Rear shell of a child's infrared handset. Datum: centre of the seam plane; x across, y toward the lamp, d to the rear.
- Front shell: outline 67 x 120 mm with a narrow waist. Its bosses, 4.5 mm, reach to d 3.8 at x ±20, y ±46.
- Board: underside 2.9 mm in front of the seam; it needs support against key presses at x ±14.
- Two AA cells, 14.5 x 50.5 mm, side by side along y, with two plate contacts 11 mm wide at the lamp's end and one of 25.6 mm at the other, and a way for two leads to the board.
- Battery door: 33.6 x 71 x 1.4 mm. Two screws at y ±32, 12 mm long, with a shank waisted to 1.6 mm for the first 6.5 mm under the head, stay on the door by a 4 mm washer behind it.
- A 3 mm lamp looks out at the seam, in the middle of the top edge.
- Depth: 25 mm at most.

The cells set the depth. Between a 1.3 mm bay floor just behind the seam and the door, they have 15.7 mm for their 14.5 mm, and the shell ends 18.5 mm deep.

The bay is formed from outside and the rest of the hollow from inside, so one straight pull makes both in ABS, without slides. Slots at the bay's ends hold the contact plates, and two 2.4 mm holes pass the leads.

Six posts stand 2.9 mm past the seam and carry the board, so that a pressed key doesn't bend it.

The door lies flush in a recess with a ledge. Under each of its screws the hole is first wide enough for the washer and then clears the thread. The thread bites only deeper down, so the screw comes free there and stays on the door.

Four tubes take the screws into the front shell and locate its bosses. Small pads at the waist give grip.

The part in CadQuery (millimetres):

```python
"""Remote back. In the finished part z runs out of the handset's face, so d is -z; until the last line mirrors it, z is d."""

import math
import cadquery as cq

WALL = 1.5
THIN = 1.1  # ribs and tubes
DRAFT = 1.5
RIB_DRAFT = 0.6
SCREW_HOLE, PILOT = 2.6, 1.8  # for 2.3 thread-forming screws
BOSS_D, WELL_D, WELL_FLOOR, SPIGOT = 4.5, 5.0, 2.2, 0.8
SPIGOT_PLAY = 0.15
BOARD_T = 1.6
DOOR_T = 1.4  # of the battery door
CAPTIVE_LONG = 12
CAPTIVE_WAIST = 6.5
KEEPER_D = 4
KEEPER_T = 0.4
REMOTE_SIDE = [(18.5, -56, 4), (29.5, -45, 4), (25, -30, -3), (25, 30, -3), (29.5, 45, 4), (18.5, 56, 4)]
REMOTE = [*REMOTE_SIDE, (0, 50, -4), *((-x, y, r) for x, y, r in REMOTE_SIDE[::-1]), (0, -50, -4)]
REMOTE_FRONT = 6
REMOTE_BACK = 18.5
REMOTE_GRIPS = (-21, 21)
REMOTE_SCREWS = [(x, y) for x in (-20, 20) for y in (-46, 46)]
AA_BAY = (-14.8, 14.8, -28, 28, 1)
AA_X = 7.3
DOOR_SCREWS = [(0, -32), (0, 32)]


def polar(radius, angle, centre=(0, 0)):
    return centre[0] + radius * math.cos(math.radians(angle)), centre[1] + radius * math.sin(math.radians(angle))


def slope(angle):
    return math.tan(math.radians(angle))


def outline(circles, inset=0.0, z=0.0):
    """The wire of a belt that runs anticlockwise round circles (x, y, radius); a negative radius is a hollow."""
    circles = [((x, y), r - inset) for x, y, r in circles]
    pairs = list(zip(circles, circles[1:] + circles[:1]))
    outward = [
        math.degrees(math.atan2(b[1] - a[1], b[0] - a[0]) - math.acos((p - q) / math.dist(a, b)))
        for (a, p), (b, q) in pairs
    ]
    belt = cq.Workplane("XY", origin=(0, 0, z))
    for i, ((a, p), before, after) in enumerate(zip(circles, outward[-1:] + outward[:-1], outward)):
        turn = (after - before) % 360 - (360 if p < 0 else 0)
        start, middle, end = (polar(p, before + turn * k / 2, a) for k in range(3))
        belt = belt.lineTo(*start) if i else belt.moveTo(*start)
        belt = belt.threePointArc(middle, end)
    return belt.close()


def oblong(x0, x1, y0, y1, r):
    """Circles for the outline of a rectangle with round corners."""
    return [(x0 + r, y0 + r, r), (x1 - r, y0 + r, r), (x1 - r, y1 - r, r), (x0 + r, y1 - r, r)]


def pad(circles, top, edge=0.0, inset=0.0, base=0.0, draft=DRAFT):
    """An outline extruded with draft from base to top, its top edge rounded; inset gives the room inside a wall."""
    if top < base:
        return pad(circles, -top, edge, inset, -base, draft).mirror("XY")
    block = outline(circles, inset, base).extrude(top - inset - base, taper=draft)
    if edge - inset > 0.25:
        block = block.faces(">Z").edges().fillet(edge - inset)
    return block


def post(at, d, tip, root, draft=RIB_DRAFT):
    """A round boss, or the pin that forms a hole, along z: d across at its tip and growing to its root."""
    length = root - tip
    if draft:
        solid = cq.Solid.makeCone(d / 2, d / 2 + length * slope(draft), length)
    else:
        solid = cq.Solid.makeCylinder(d / 2, length)
    plane = cq.Plane(origin=(*at, tip), xDir=(0.8, 0.6, 0), normal=(0, 0, 1))
    return cq.Workplane(obj=solid.moved(cq.Location(plane)))


def hole(at, d, z0, z1):
    return post(at, d, z0, z1, 0)


def rib(x0, x1, y0, y1, tip, root, draft=RIB_DRAFT):
    """A rib, or the blade that forms a pocket, along z: the rectangle is its tip, and it grows to its root."""
    growth = 2 * (root - tip) * slope(draft)
    return (
        cq.Workplane("XY", origin=((x0 + x1) / 2, (y0 + y1) / 2, -root))
        .rect(abs(x1 - x0) + growth, abs(y1 - y0) + growth)
        .extrude(root - tip, taper=draft)
        .mirror("XY")
    )


def united(first, *others):
    for other in others:
        first = first.union(other)
    return first


def tube(at, seat=0.0):
    """What takes a screw's head down to the seam."""
    return post(at, WELL_D + 2 * THIN, seat, seat + 50)


def well(at, seat=0.0):
    return post(at, WELL_D, seat + WELL_FLOOR, seat + 55)


def screw_way(at, seat=0.0, play=SPIGOT_PLAY):
    """The well, the hole under it and the socket that locates the other half's boss."""
    return united(
        well(at, seat),
        hole(at, SCREW_HOLE, seat - 1, seat + WELL_FLOOR + 1),
        hole(at, BOSS_D + play, seat - 1, seat + SPIGOT),
    )


def pilot(at, tip, depth):
    """PILOT across where the thread bites; it runs downward from tip."""
    return post(at, PILOT - 2 * (depth - 3) * slope(RIB_DRAFT), tip - depth, tip + 1)


def slab(circles, inset, z0, z1):
    return outline(circles, inset, z0).extrude(z1 - z0)


def captive_pilot(at, mouth):
    """Takes the retaining washer, and clears the thread as far as the screw's waist reaches."""
    thread = mouth + DOOR_T - CAPTIVE_WAIST
    return united(
        hole(at, KEEPER_D + 0.3, mouth - KEEPER_T - 0.1, mouth + 1),
        post(at, SCREW_HOLE, thread, mouth + 1),
        pilot(at, thread, CAPTIVE_LONG + 0.8 - CAPTIVE_WAIST),
    )


SIDES = (1, -1)
REMOTE_BOARD_Z = REMOTE_FRONT - WALL - BOARD_T


def remote_skin(depth):
    body = pad(REMOTE, depth, 2)
    edge = REMOTE_SIDE[2][0] + REMOTE_SIDE[2][2]
    for s in SIDES:
        for y in REMOTE_GRIPS:
            x = s * (edge - 1.2)
            body = body.union(pad(oblong(x - 2.6, x + 2.6, y - 8.5, y + 8.5, 1.4), min(depth + 1.4, 10), 0.9))
    return body


def lamp_notch():
    return hole((0, 0), 3, 0, 6).rotate((0, 0, 0), (1, 0, 0), -90).translate((0, 43.2, 0))


DOOR = (AA_BAY[0] - 2, AA_BAY[1] + 2, DOOR_SCREWS[0][1] - 3.5, DOOR_SCREWS[1][1] + 3.5, 3)
AA_FLOOR, CONTACT_W, CONTACT_T = 1.4, 11, 1.5


def aa_bay():
    """In the back, measured from its seam; slots at the ends hold the contacts."""
    x0, x1, y0, y1, r = AA_BAY
    top, plate = REMOTE_BACK + 1, CONTACT_W / 2 + 0.05
    room = pad(oblong(x0 - 0.2, x1 + 0.2, y0 + 2.9, y1 - 2.9, r), AA_FLOOR, base=top, draft=RIB_DRAFT)
    slots = [
        rib(a - plate, b + plate, s * (y1 - CONTACT_T - 0.05), s * y1, AA_FLOOR, top)
        for s, a, b in ((1, AA_X, AA_X), (1, -AA_X, -AA_X), (-1, -AA_X, AA_X))
    ]
    throats = [
        rib(x - 3.9, x + 3.9, s * (y1 - 4), s * (y1 - 0.5), AA_FLOOR, top)
        for s in SIDES
        for x in (AA_X, -AA_X)
    ]
    return united(
        room,
        *slots,
        *throats,
        slab(oblong(*DOOR), -0.15, REMOTE_BACK - DOOR_T, top),
        *(captive_pilot(at, REMOTE_BACK - DOOR_T) for at in DOOR_SCREWS),
    )


REMOTE_POSTS = [(s * 14, y) for s in SIDES for y in (-26, 0, 22)]


def remote_back_half():
    x0, x1, y0, y1, r = AA_BAY
    bay = pad(oblong(x0 - WALL, x1 + WALL, y0 - WALL, y1 + WALL, r + 1), 0.1, base=REMOTE_BACK, draft=RIB_DRAFT)
    ledge = slab(oblong(*DOOR), -1.3, REMOTE_BACK - DOOR_T - 1.3, REMOTE_BACK)
    lugs = [
        pad(
            [(x, y, BOSS_D / 2 + 0.5), (x, y * 0.85, BOSS_D / 2 + 0.5)],
            REMOTE_BACK - DOOR_T - CAPTIVE_LONG - 0.6,
            base=REMOTE_BACK,
            draft=1,
        )
        for x, y in DOOR_SCREWS
    ]
    keeper = rib(-0.6, 0.6, 41.2, 43.05, -1.6, 30)  # keeps the lamp in its notch

    room = pad(REMOTE, REMOTE_BACK, 2, WALL)
    for feature in (bay, ledge, *lugs, *(tube(at, 3) for at in REMOTE_SCREWS), keeper):
        room = room.cut(feature)
    back = remote_skin(REMOTE_BACK).cut(room)

    below = cq.Workplane("XY", origin=(0, 0, -50)).box(200, 200, 50, centered=(True, True, False))
    back = back.union(keeper.intersect(below))
    for at in REMOTE_POSTS:
        back = back.union(post(at, 2.6, -REMOTE_BOARD_Z, 0.5))  # bear the board

    back = back.cut(aa_bay()).cut(lamp_notch())
    for at in REMOTE_SCREWS:
        back = back.cut(screw_way(at, 3))
    for s in SIDES:
        back = back.cut(hole((s * AA_X, y1 - 1.8), 2.4, -1, 3))
    return back


result = remote_back_half().mirror("XY")
```
